On a pocket cigar cutter, a finger pushes this piece down to drive the upper blade. It is the front half of a two-piece grip that holds the blade's tail between its halves. Datum: housing centre with the cutter locked, y up.

- The tail is 0.8 mm thick and 36.2 mm wide. Its top corners have a 3.6 mm radius about the screw axes at (±14.5, 34.6), and its top edge dips to y 35.6 in the middle. It must be gripped without play.
- The rear half's two 4 mm spigots, on the screw axes, stand 1 mm out of the blade's front face.
- M2 screws from the front, 6 mm under the head, thread into those spigots and need 4 mm of engagement. The heads are 4.6 mm across and 2.1 mm high and mustn't stand out.
- The housing's end runs through (±22.2, 26.2), (±10.8, 26.7) and an arc to (0, 30.4). The grip lands on it 0.5 mm past the locked position.
- Finger load 60 N; pocket wear and sweat; 50,000 a year.

Gripping the tail without play decides the joint face. The seat follows the tail's outline with 0.1 mm around it, but is only 0.75 mm deep for a 0.8 mm blade. The halves stay 0.05 mm apart, and the screws clamp the steel.

The piece is a zinc die casting, 6 mm thick, hollow behind a 1.5 mm face, with 7.6 mm bosses around the screws. It is tumbled and painted against sweat.

Each screw head sits in a 5 mm recess with its seat 3.7 mm from the joint face, so the head lies 0.2 mm below the surface. From there a 6 mm screw reaches 4 mm into the spigot's thread. Behind it a 4.3 mm hole, with its floor 2 mm from the joint face, clears the spigot, so the spigot can't hold the halves apart.

The lower edge copies the housing's end with a 0.5 mm gap at the arch, which is the overtravel. The finger side is hollowed by about 2 mm between two rounded horns.

The part in FreeCAD (millimetres):

```python
"""Upper grip front."""

import math

import FreeCAD as App
import Part
from FreeCAD import Vector

outer_draft, core_draft = 1.5, 2
root_r = 0.4
arch_foot = (10.8, 26.7)
arch_top = 30.4
corner_r = 0.7
shell_t = 6.5  # each half
bed_w = 36.4
blade_w = 36.2
leg_end = -22.9
leg_r = 3
tail_horn, tail_dip, tail_r, eye_d = 39.25, 34.7, 30, 4.3
seam = 0.5  # between grip and housing: the overtravel that lets the latch drop in
grip_corner, grip_flank, horn, finger_y = (22, 26.85), (20.2, 33), (16.8, 40.2), 37.6
horn_r, grip_edge_r, grip_seam_r = 1.5, 0.9, 0.4
screw_x = 14.5
screw_y = 34.6
recess_d = 5
recess_r = 0.2
grip_t = 6  # each half
grip_wall = 1.5
boss_d = 7.6
seat_depth = 0.75
spigot_h = 1.8
screw_seat = 3.7
screw_hole_d = 2.7


def mirrored(corners):
    return [(-x, y, r) for x, y, r in reversed(corners)]


def rounded(outline, corners):
    """A face with its corners, given as (x, y, radius), rounded; the radius of a hollow corner is negative."""
    sharp = outline
    for x, y, r in corners:
        point = Vector(x, y, 0)
        # the arc's centre is the corner of the outline moved in by the radius
        centre = min(
            (v.Point for v in sharp.makeOffset2D(-r).Vertexes),
            key=lambda p: p.distanceToPoint(point),
        )
        edges, ends = [], []
        for edge in outline.Edges:
            first, last = edge.ParameterRange
            at_first = edge.valueAt(first).distanceToPoint(point) < 1e-6
            at_last = edge.valueAt(last).distanceToPoint(point) < 1e-6
            if at_first or at_last:
                curve = edge.Curve
                touch = curve.parameter(centre)
                ends.append(curve.value(touch))
                if at_first:
                    edge = curve.toShape(touch, last)
                else:
                    edge = curve.toShape(first, touch)
            edges.append(edge)
        middle = centre + (point - centre).normalize() * abs(r)
        edges.append(Part.Arc(ends[0], middle, ends[1]).toShape())
        outline = Part.Face(Part.Wire(Part.sortEdges(edges)[0]))
    return outline


def drafted(outline, depth, angle):
    """A face extruded upward, narrowing by the draft angle."""
    top = outline.makeOffset2D(-depth * math.tan(math.radians(angle)))
    top = top.translated(Vector(0, 0, depth))
    return Part.makeLoft([outline.Wires[0], top.Wires[0]], True, True)


def top_edges(shape):
    return max(shape.Faces, key=lambda f: f.CenterOfMass.z).Edges


def round_core(d, depth, x, y, z=0, angle=core_draft):
    top_r = d / 2 - depth * math.tan(math.radians(angle))
    return Part.makeCone(d / 2, top_r, depth, Vector(x, y, z))


def counterbore(d, seat, x, y):
    """A screw head's recess, d across at its seat and wider toward the face."""
    return round_core(d, shell_t, x, y, seat, angle=-core_draft)


def blade_corners():
    x = blade_w / 2
    side = [(x, leg_end, leg_r), (x, tail_horn, x - screw_x)]
    return [*side, (0, tail_dip, -tail_r), *mirrored(side)]


def grip_outline():
    """The outline with sharp corners."""
    foot = (arch_foot[0], arch_foot[1] + seam)
    right = [Vector(x, y, 0) for x, y in (foot, grip_corner, grip_flank, horn)]
    left = [Vector(-p.x, p.y, 0) for p in right]
    edges = [
        Part.LineSegment(right[0], right[1]),
        Part.Arc(right[1], right[2], right[3]),
        Part.Arc(right[3], Vector(0, finger_y, 0), left[3]),
        Part.Arc(left[3], left[2], left[1]),
        Part.LineSegment(left[1], left[0]),
        Part.Arc(left[0], Vector(0, arch_top + seam, 0), right[0]),
    ]
    return Part.Face(Part.Wire([e.toShape() for e in edges]))


def core_outline(r=0.7):
    """The hollow inside the wall and around the bosses, its corners rounded by drawing it r smaller and growing it by r."""
    inside = grip_outline().makeOffset2D(-grip_wall - r, 2)
    circle = Part.Circle(Vector(screw_x, screw_y, 0), Vector(0, 0, 1), boss_d / 2 + r)
    boss = Part.Face(Part.Wire(circle.toShape()))
    inside = inside.cut(boss).cut(boss.mirror(Vector(0, 0, 0), Vector(1, 0, 0)))
    return inside.Faces[0].makeOffset2D(r)


def tail_seat():
    corners = blade_corners()
    points = [Vector(x, y, 0) for x, y, _ in corners]
    blade = Part.Face(Part.makePolygon(points + points[:1]))
    outline = rounded(blade, corners).makeOffset2D((bed_w - blade_w) / 2)
    return drafted(outline, seat_depth, core_draft)


def grip_half(seat):
    """The half on the blade's own side has a seat for its tail, a little shallower than the blade is thick, so that the screws clamp it."""
    side = [(arch_foot[0], arch_foot[1] + seam, corner_r), (*horn, horn_r)]
    outline = rounded(grip_outline(), side + mirrored(side))
    core = drafted(core_outline(), grip_t - grip_wall, core_draft)
    core = core.makeFillet(root_r, top_edges(core))

    grip = drafted(outline, grip_t, outer_draft)
    # flanks, horns and finger hollow
    grip = grip.makeFillet(
        grip_edge_r,
        [e for e in top_edges(grip) if e.CenterOfMass.y > arch_top + seam],
    )
    # along the seam
    grip = grip.makeFillet(
        grip_seam_r,
        [e for e in top_edges(grip) if e.CenterOfMass.y < arch_top + seam],
    )
    grip = grip.cut(core)
    if seat:
        grip = grip.cut(tail_seat())
    return grip


seat = True

grip = grip_half(seat)
for x in (screw_x, -screw_x):
    grip = (
        grip.cut(counterbore(recess_d, screw_seat, x, screw_y))
        .cut(round_core(screw_hole_d, screw_seat, x, screw_y))
        .cut(round_core(eye_d, spigot_h + 0.2, x, screw_y))
    )

result = grip.makeFillet(recess_r, [e for e in top_edges(grip) if e.isClosed()])
Part.show(result)
```
